Inside a rack-mount 750 W, 13.56 MHz generator, an 84 x 90 mm board with the crystal source and driver needs a removable lid against stray RF from the output filter beside it. Measured from the board's centre and the top of the steel deck below, the board's underside is 6.5 mm up and four posts with M3 threads end 33.1 mm up at x = ±37, y = ±40; 6.35 mm coax sockets, axes 12.1 mm up, cross the board's edges at (-18, -45), (12, -45), (42, -22) and (42, 22), and a five-wire lead leaves at (-10, 45). The cables stay connected while the lid goes on and off, the case's cover lies 49 mm above the deck, and we build 300 a year for indoor use.

The lid must enclose the board yet lift off with five cables in place. It is a five-sided box of 1.5 mm aluminium sheet, laser-cut and folded, which needs no dedicated tool at 300 a year.

- **Fit:** the inside measures 87 x 93 mm, which leaves 1.5 mm all round the board. Four 3.4 mm holes match the posts.
- **Height:** the walls end 34.1 mm below the top face, 0.5 mm short of the deck, so the lid seats on its posts and not on its edges.
- **Cable notches:** five notches, 22 mm wide and 22 mm high, are open at the bottom, so the lid drops over connected cables. At the four sockets this leaves (22 - 6.35) / 2 = 7.8 mm a side for the plug's nut.
- **Leakage:** the wavelength is 300 / 13.56 = 22 m, so a notch is only a thousandth of it and hardly radiates. The near field of a filter so close by can still enter through a notch, so the wall towards the filter, at x = -45, has none.
- **Corners:** the walls stop about 4 mm apart, so they fold freely and need no welding.

The part in build123d (millimetres):

```python
"""Driver shield. The origin is the middle of its top face, 34.6 mm above the deck."""

from build123d import *

RIGHT, FRONT, UP = Vector(1, 0, 0), Vector(0, 1, 0), Vector(0, 0, 1)
LEFT, REAR, DOWN = -RIGHT, -FRONT, -UP
CUT = Mode.SUBTRACT


def corners(place, dx, dy, z=0):
    return [place * Pos(i * dx / 2, j * dy / 2, z) for i in (-1, 1) for j in (-1, 1)]


def pair(place, dx, dy, z=0):
    return [place * Pos(i * dx / 2, i * dy / 2, z) for i in (-1, 1)]


T = 1.5
BEND = 2 * T
LIP = 16
CLEAR = {3: 3.4, 4: 4.5, 5: 5.5}
STANDOFF_H = 8
POST_H = 25
BOARD_T = 1.6
BOARD_RIM = 5
VENT_D = 4.5
VENT_PITCH = 10
VENT_ROWS = 4
DRIVER_SIZE = (84, 90)
COIL_YS = (56, -2)
COUPLER_Y, NULL_PITCH = -72, (28, -30)
NULL_TRIMMERS = pair(Pos(0, COUPLER_Y), *NULL_PITCH)
LID_GAP, LID_NOTCH, LID_VENT_COLUMNS = 1.5, (22, 22), 12
DRIVER_PORTS = {"ext in": (-18, -45), "ext out": (12, -45), "A": (42, -22), "B": (42, 22), "control": (-10, 45)}


def board_holes(place, size, z=0):
    return corners(place, size[0] - 2 * BOARD_RIM, size[1] - 2 * BOARD_RIM, z)


def flange(corner, web, way, length, leg=LIP, t=T):
    """A right-angle bend and its leg. From the middle of the outer corner the sheet lies along web, the leg along way."""
    with BuildSketch(Plane(corner, x_dir=web, z_dir=web.cross(way))) as section:
        with Locations((2 * t, 2 * t)):
            Circle(2 * t)
            Circle(t, mode=CUT)
        Rectangle(2 * t, 2 * t, align=Align.MIN, mode=Mode.INTERSECT)
        with Locations((0, 2 * t)):
            Rectangle(t, leg - 2 * t, align=Align.MIN)
    extrude(section.sketch, length / 2, both=True)


def rounds(*steps, mode=Mode.ADD):
    """Cylinders on the z axis: (diameter, from, to)."""
    for d, low, high in steps:
        with Locations((0, 0, (low + high) / 2)):
            Cylinder(d / 2, high - low, mode=mode)


def block(width, length, low, high, mode=Mode.ADD):
    with Locations((0, 0, (low + high) / 2)):
        Box(width, length, high - low, mode=mode)


def holes(places, d, depth=T):
    with Locations(*places):
        rounds((d, -depth, 0), mode=CUT)


def vents(place, columns, depth=T, rows=VENT_ROWS):
    holes([place * at for n in (0, 1) for at in GridLocations(VENT_PITCH, VENT_PITCH, columns - n, rows - n)], VENT_D, depth)


size = DRIVER_SIZE
ports = DRIVER_PORTS
post = POST_H
vented = False

width, length = (s + 2 * (LID_GAP + T) for s in size)
wall = post + BOARD_T + STANDOFF_H - 0.5
with BuildPart() as lid:
    block(width - 2 * BEND, length - 2 * BEND, -T, 0)
    for k in (-1, 1):
        flange((k * width / 2, 0, 0), LEFT * k, DOWN, length - 3 * BEND, wall)
        flange((0, k * length / 2, 0), REAR * k, DOWN, width - 3 * BEND, wall)
    with Locations(*ports.values()):
        block(LID_NOTCH[0], LID_NOTCH[0], -wall, LID_NOTCH[1] - wall, CUT)
    holes(board_holes(Pos(), size), CLEAR[3])
    if vented:
        y = sum(COIL_YS) / 2
        vents(Pos(0, y) * Rot(0, 0, 90), LID_VENT_COLUMNS)
        for k in (-1, 1):
            vents(Plane((k * width / 2, y, -wall / 2), FRONT, RIGHT * k).location, LID_VENT_COLUMNS, rows=3)
        holes(NULL_TRIMMERS, VENT_D)

result = lid.part
```
